Two angular contact bearings carry the thrust of a ball screw, and their outer rings must be clamped hard against a shoulder. Design the ring that does it.

Take the exposed face of the outer ring as zero, outward positive. The ring is 26 outside, and its face is solid down to 21.5. The housing bore, also 26, opens at 1 into a pocket 40 across. The pocket's floor has four M3 threads, 8 deep, on a 33 circle. Another part's spigot closes the pocket at 7. A 14 mm sleeve turns in the middle, followed by a 19 mm lock nut from 5 outward.

Peak thrust is 2.1 kN either way. The bearings are sealed and greased. Quantity: 1,000 a year.

The clamp must bear on the bearing and never on the pocket floor. So the spigot is 1.4 mm long where the floor is 1 mm away, and a 0.4 mm gap always stays under the flange. At 25.8 mm it enters the bore with 0.1 mm a side.

Height is tight. The gap, a 3.5 mm flange and 1.65 mm button heads use 5.55 of the 6 mm in the pocket. The flange is 39 mm across, just inside the pocket's wall.

The 21.5 mm bore matches the ring's solid face, so the retainer keeps off the seal, and it clears the lock nut too.

Peak thrust is about 525 N a screw. C45 keeps the thin flange stiff between them. Spigot, flange face and bore are turned in one chucking, so the clamping face runs true; the 3.4 mm holes are then drilled in a jig.

CAD program (OpenSCAD, mm):

```openscad
// Bearing retainer. The flange stands on z = 0, the spigot reaches down to the outer rings.

$fn = 96;
eps = 0.01;

CLEAR = 3.4;  // M3
LEAD_IN = 0.3;
DRIVE_T = 9;
FIXED_OD = 26;
FIXED_SHOULDER = 21.5;
PILOT_DEEP = 8;
PILOT_FLOOR = DRIVE_T - PILOT_DEEP;
RETAINER_OD = 39;
RETAINER_T = 3.5;
RETAINER_PCD = 33;
RETAINER_GAP = 0.4;  // under its flange, so that the spigot always bears on the outer rings
RETAINER_FIT = FIXED_OD - 0.2;
RETAINER_SPIGOT = PILOT_FLOOR + RETAINER_GAP;

module ring() {
    rotate_extrude()
        polygon([
            [FIXED_SHOULDER / 2, -RETAINER_SPIGOT],
            [RETAINER_FIT / 2 - LEAD_IN, -RETAINER_SPIGOT],
            [RETAINER_FIT / 2, -RETAINER_SPIGOT + LEAD_IN],
            [RETAINER_FIT / 2, 0],
            [RETAINER_OD / 2, 0],
            [RETAINER_OD / 2, RETAINER_T - LEAD_IN],
            [RETAINER_OD / 2 - LEAD_IN, RETAINER_T],
            [FIXED_SHOULDER / 2, RETAINER_T]
        ]);
}

module retainer() {
    difference() {
        ring();
        for (a = [45 : 90 : 315])
            rotate([0, 0, a])
                translate([RETAINER_PCD / 2, 0, -eps])
                    cylinder(d = CLEAR, h = RETAINER_T + 2 * eps);
    }
}

retainer();
```
